This is the foot of a floor pedestal that stands on a concrete slab indoors.

- A steel tube, 25 mm outside and 22 mm inside, is welded upright on its centre.
- The slab is drilled for four M8 anchors on a 66 mm square about that centre. Their washers are 16 mm across. Some sites use glue alone.
- One of the anchor holes takes the building's earth lug, which must touch bare or plated metal.
- It carries 8,000 N down the tube, or 2,950 N acting 25 mm off the tube's axis.
- Foot and tube are plated together, so the bath must run out of the tube.
- 800,000 a year.

The foot must spread a 25 mm ring of load over the slab and not tip when it is only glued. An 88 mm square does that: a load 25 mm off the axis falls well inside its 44 mm half-width.

I press it from 2.5 mm S235, since 800,000 a year pays for the tools, and gain depth by embossing. A pad, a boss with four ribs running towards the corners, and a round seat rise in steps of 1.5, 2 and 2 mm. All have 35° slopes, which the sheet follows without a deep draw. The seat's flat top is 25 mm across, just the tube's width.

The pad is scalloped round the four 10 mm holes, which leaves about 16.4 mm of flat for each washer. A 10 mm hole in the centre drains the tube. Zinc plating keeps the face under the earth lug conductive. Whether the embossing holds 8,000 N is to be tested.

CAD program (CadQuery, mm):

```python
"""Base plate."""

from math import cos, radians, sin, sqrt, tan
import cadquery as cq

BASE, BASE_T, BASE_CORNER = 88, 2.5, 5
ANCHOR_HOLE, ANCHOR_PITCH = 10, 66  # for M8 anchors; one of them takes the building's earth lug
PAD, PAD_H, PAD_CORNER, SCALLOP_D = 70, 1.5, 5, 18
BOSS_D, RIB_L, RIB_W, RIB_H, RIB_ROOT = 45, 66, 10, 2, 3
SEAT_D, SEAT_H = 34, 2
EMBOSS_SLOPE, EMBOSS_R = 35, BASE_T
DRAIN_D = 10  # lets the plating bath out of the tube


def shift(depth, slope):
    """How far the corner of a sloped wall moves sideways at a depth into the sheet."""
    return depth * tan(radians(slope / 2))


def turned(x, y, angle):
    a = radians(angle)
    return (x * cos(a) - y * sin(a), x * sin(a) + y * cos(a))


def boss_outline(inset):
    """A round boss with four diagonal ribs, their roots filleted."""
    r, w, root_r = BOSS_D / 2 - inset, RIB_W / 2 - inset, RIB_ROOT + inset
    tip = (RIB_L - RIB_W) / 2
    # centre of the root fillet, and where it touches the round boss
    root_x, root_y = sqrt((r + root_r) ** 2 - (w + root_r) ** 2), w + root_r
    touch_x, touch_y = root_x * r / (r + root_r), root_y * r / (r + root_r)

    path = cq.Workplane().moveTo(*turned(root_x, -w, 45))
    for angle in (45, 135, 225, 315):
        path = (
            path.lineTo(*turned(tip, -w, angle))
            .tangentArcPoint(turned(tip, w, angle), relative=False)
            .lineTo(*turned(root_x, w, angle))
            .tangentArcPoint(turned(touch_x, touch_y, angle), relative=False)
            .tangentArcPoint(turned(touch_x, -touch_y, angle + 90), relative=False)
            .tangentArcPoint(turned(root_x, -w, angle + 90), relative=False)
        )
    return cq.Sketch().face(path.close().val())


def base_form(depth):
    """A block under the base's top (depth 0) or underside (depth BASE_T): pad, ribbed boss, and the tube's seat."""
    inset, z = shift(depth, EMBOSS_SLOPE), BASE_T - depth
    pad = (
        cq.Sketch()
        .rect(PAD - 2 * inset, PAD - 2 * inset)
        .rarray(ANCHOR_PITCH, ANCHOR_PITCH, 2, 2)
        .circle(SCALLOP_D / 2 + inset, mode="s")
        .reset()
        .clean()
        .vertices()
        .fillet(PAD_CORNER - inset)
    )
    boss = boss_outline(inset)
    seat = cq.Sketch().circle(SEAT_D / 2 - inset)

    form = cq.Workplane(origin=(0, 0, z - BASE_T)).box(
        BASE, BASE, BASE_T, centered=(True, True, False)
    )
    for outline, height in ((pad, PAD_H), (boss, RIB_H), (seat, SEAT_H)):
        step = (
            cq.Workplane(origin=(0, 0, z))
            .placeSketch(outline)
            .extrude(height, taper=90 - EMBOSS_SLOPE)
        )
        form = form.union(step)
        # the foot of the step is the inner outline of the flat around it
        flat = form.faces("|Z").filter(lambda f: abs(f.Center().z - z) < 0.01).val()
        foot = [edge for wire in flat.innerWires() for edge in wire.Edges()]
        form = form.newObject(foot).fillet(EMBOSS_R + depth)
        z += height
        form = form.faces(">Z").edges().fillet(EMBOSS_R + BASE_T - depth)
    return form


top, underside = base_form(0), base_form(BASE_T)
anchor_holes = (
    cq.Workplane()
    .rarray(ANCHOR_PITCH, ANCHOR_PITCH, 2, 2)
    .circle(ANCHOR_HOLE / 2)
    .extrude(BASE, both=True)
)
drain = cq.Workplane().circle(DRAIN_D / 2).extrude(BASE, both=True)

result = (
    top.cut(underside)
    .edges("|Z")
    .fillet(BASE_CORNER)
    .cut(anchor_holes)
    .cut(drain)
)
```
